A harness 18 mm thick bends down into a steel tube on a robot's roll axis and twists there by ±190°, so its way in needs a smooth guide that turns with the tube, 600 of them a year. The tube has a 26 mm bore and is 80 mm long. Measured back from its rear end, screw heads spin at 15 mm radius as far as 2 mm, a motor plate's edge stands 16.4 mm from the axis between 4 and 8 mm, and beyond that the motor's flat side runs 19.4 mm from the axis; the hall may cool to 0 °C, and the guide must not come loose.

The cables rub as they twist, so the guide is acetal, turned in one piece with its bell mouth.

The bore is 22 mm, 2 mm more than the harness on each side. The mouth lies 34 mm behind the tube, so the cables have left the plate's edge and the screws behind before they bend. It is rounded to 6 mm on a Ø37 bell, which passes the motor by 0.9 mm. Between bell and tube the outside is Ø28: 1 mm inside the spinning screw heads.

The front part is 26.1 mm, a press fit of 0.1 mm. Acetal shrinks by 98·10⁻⁶ per kelvin more than steel, so cooling from 20 to 0 °C takes 26 × 98·10⁻⁶ × 20 = 0.05 mm of it, and a new liner still grips. But acetal under steady strain loses about half its stress within a year, and with it 0.05 mm of the press; the cold then takes the rest, and a plain liner could come loose. So its end in front of the tube has a Ø27.6 lip with a lead-in cone, 0.5 mm clear of the tube, and four saw cuts 2 mm wide and 20 mm long, their long edges rounded to 0.5 mm for the cables. It springs through the bore and catches, 0.4 mm outside the tube's chamfer all round: the lip must give up π × (27.6 − 26) = 5.0 mm of its girth, and the cuts leave it 8 mm. In the cold an old liner may still slip round in the tube, but it can't slide out. Chilled alone to −30 °C the liner shrinks by 26 × 110·10⁻⁶ × 50 = 0.14 mm and slides in by hand, with the lip squeezed together. It runs the tube's full length and 3 mm beyond, so no cable touches steel; the thinnest, of 4 mm, can't reach through a cut.

CAD program (FreeCAD, mm):

```python
"""J4 liner. z runs forward along the roll axis: the mouth is at 170, and the tube reaches from 204, its rear end, to 284."""

import math

import FreeCAD as App
import Part
from FreeCAD import Vector

J4_REDUCER_OUTPUT = (92, -16, 28)  # diameter, rear face, front face
J4_SEAT = 240
J4_MOTOR_Y = 196
NECK_WALL = 16
J4_FACE = J4_SEAT + J4_REDUCER_OUTPUT[2]
J4_TUBE = (29, 26)
J4_TUBE_START = J4_MOTOR_Y + 8
J4_TUBE_END = J4_FACE + NECK_WALL
LINER_PRESS = 0.1  # in a tube that is bored to size; while new, the acetal still grips in the cold; later the lip keeps it in
J4_LINER_BORE = 22
J4_BELL = (37, 8, 6)  # diameter, length, radius of the bore's mouth
J4_LINER_Y = 170
J4_LINER_END = J4_TUBE_END + 3
J4_LIP, J4_LIP_CONE, J4_LIP_CUT = (27.6, 0.5), (2, 1), (2, 20, 0.5)  # the lip's diameter, and its distance from the tube; its cone and cuts as in snap_lip
CHAMFER = 0.4


def revolved(edges):
    """A round body about z from the edges of its half section in the XZ plane."""
    return Part.Face(Part.Wire(edges)).revolve(Vector(0, 0, 0), Vector(0, 0, 1), 360)


def liner():
    """A round piece about z; outside corners are chamfered, and the bore's mouth is rounded."""
    c = CHAMFER
    bell = J4_BELL[0] / 2
    body = (J4_TUBE[0] - 1) / 2
    press = (J4_TUBE[1] + LINER_PRESS) / 2
    lip = J4_LIP[0] / 2
    bore = J4_LINER_BORE / 2
    radius = J4_BELL[2]
    start, end = J4_LINER_Y, J4_LINER_END
    bell_end = start + J4_BELL[1]
    lip_start = J4_TUBE_END + J4_LIP[1]
    points = [
        (bore + radius, start),
        (bell - c, start), (bell, start + c),
        (bell, bell_end - c), (bell - c, bell_end),
        (body, bell_end),
        (body, J4_TUBE_START - c), (body - c, J4_TUBE_START),
        (press, J4_TUBE_START), (press, lip_start),
        (lip, lip_start), (lip, end - c), (lip - c, end),
        (bore + c, end), (bore, end - c),
        (bore, start + radius),
    ]
    points = [Vector(r, 0, z) for r, z in points]
    bend = radius * (1 - math.sqrt(0.5))
    mouth = Part.Arc(points[-1], Vector(bore + bend, 0, start + bend), points[0]).toShape()
    return revolved(Part.makePolygon(points).Edges + [mouth])


def snap_lip(d, end, bore, cone, cut):
    """The cone on the lip at a round piece's front end, and four saw cuts that let the lip spring. Their long edges in the bore are rounded.
    cone: length, and what it takes off the radius. cut: width, length, radius of its edges."""
    r, (length, fall), (width, depth, edge) = d / 2, cone, cut
    half, inner, outer, bend = width / 2, bore / 2 - 0.15, r + 2, edge * (1 - math.sqrt(0.5))  # each cut starts just inside the bore
    z = end - depth
    left = [Vector(inner + edge, half, z), Vector(inner + bend, half + bend, z), Vector(inner, half + edge, z)]
    right = [Vector(p.x, -p.y, z) for p in reversed(left)]
    corners = [Vector(outer, -half, z), Vector(outer, half, z)]
    outline = Part.Wire([
        Part.LineSegment(corners[0], corners[1]).toShape(),
        Part.LineSegment(corners[1], left[0]).toShape(),
        Part.Arc(*left).toShape(),
        Part.LineSegment(left[2], right[0]).toShape(),
        Part.Arc(*right).toShape(),
        Part.LineSegment(right[2], corners[0]).toShape(),
    ])
    slot = Part.Face(outline).extrude(Vector(0, 0, depth + 1))

    ring = revolved(Part.makePolygon([
        Vector(r + fall / 2, 0, end - 1.5 * length + length / 2 * 0),
        Vector(r + fall / 2, 0, end + length / 2),
        Vector(r - 1.5 * fall, 0, end + length / 2),
        Vector(r + fall / 2, 0, end - 1.5 * length),
    ]).Edges)
    return [ring] + [slot.rotated(Vector(0, 0, 0), Vector(0, 0, 1), 90 * k) for k in range(4)]


result = liner()
for tool in snap_lip(J4_LIP[0], J4_LINER_END, J4_LINER_BORE, J4_LIP_CONE, J4_LIP_CUT):
    result = result.cut(tool)
result = result.removeSplitter()

Part.show(result)
```
